The rear skirt of a serving robot is held by two screws from behind, and each needs something firm to bite on. The same part keeps the shell above the skirt from being kicked inward.
- Datum: the floor plate's top face, and the upright plane on which the skirt's inner pad seats.
- Skirt screw: M4, driven forward, 21 mm up; it reaches 4.5 mm past the plane.
- The floor plate has two M4 threads, 13 mm apart, 19 mm ahead of the plane.
- The shell's lower edge hangs 42 mm up, just behind the plane, and must rest against this part when pushed.
- Kick: 100 N forward at that edge.
- Room: 36 mm ahead of the plane, where a caster's opening begins.
- Splashes from mopping; 3,000 a year.

Both jobs ask for an upright face on a foot, so it is a plain angle, laser cut and bent. The upright is 52 mm high and overlaps the shell's edge by 10 mm, so the edge can't slip over it.

The kick sets the thickness: 100 N at 42 mm is 4.2 N m at the bend. On 24 mm of width, 3 mm steel sees 117 MPa. At 2 mm it would be 263 MPa, above the yield of S235. Three millimetres also takes the M4 thread for the skirt, so no loose nut can drop behind the skirt.

The foot reaches 27 mm forward, inside the 36 allowed, and two 4.5 mm holes, 13 mm apart, keep the lug from turning under the skirt's screw. Tumbling takes off the burrs and zinc keeps out rust.

The part in CadQuery (millimetres):

```python
"""Skirt lug."""

import cadquery as cq

CLEAR = {2.9: 3.2, 3: 3.4, 3.5: 3.9, 4: 4.5, 5: 5.5, 6: 6.6, 8: 9}
TAIL_SCREW_Z = 55
TAIL_LUG_W = 24
TAIL_LUG_H = 52
TAIL_LUG_SCREW = (6.5, 19)
PLATE_Z = 28
PLATE_T = 6
PLATE_TOP = PLATE_Z + PLATE_T
ANGLE_T = 3


def both(points):
    """Each point and its mirror image across the middle plane."""
    return [(side * p[0], *p[1:]) for p in points for side in (1, -1)]


def angle(t, height, foot, width):
    """A bent angle whose outer faces lie on y = 0 and z = 0; the inside radius is t."""
    return (
        cq.Workplane("YZ")
        .polyline([(0, 0), (foot, 0), (foot, t), (t, t), (t, height), (0, height)])
        .close()
        .extrude(width / 2, both=True)
        .edges("|X").edges("<Y and <Z").fillet(2 * t)
        .edges("|X").edges(cq.selectors.NearestToPointSelector((0, t, t))).fillet(t)
    )


screw_hole = (
    cq.Workplane("XZ", origin=(0, -1, TAIL_SCREW_Z - PLATE_TOP))
    .circle(4 / 2)
    .extrude(-(ANGLE_T + 2))
)
foot_holes = (
    cq.Workplane("XY", origin=(0, 0, -1))
    .pushPoints(both([TAIL_LUG_SCREW]))
    .circle(CLEAR[4] / 2)
    .extrude(ANGLE_T + 2)
)

lug = (
    angle(ANGLE_T, TAIL_LUG_H, TAIL_LUG_SCREW[1] + 8, TAIL_LUG_W)
    .cut(screw_hole)
    .cut(foot_holes)
)

result = lug
```
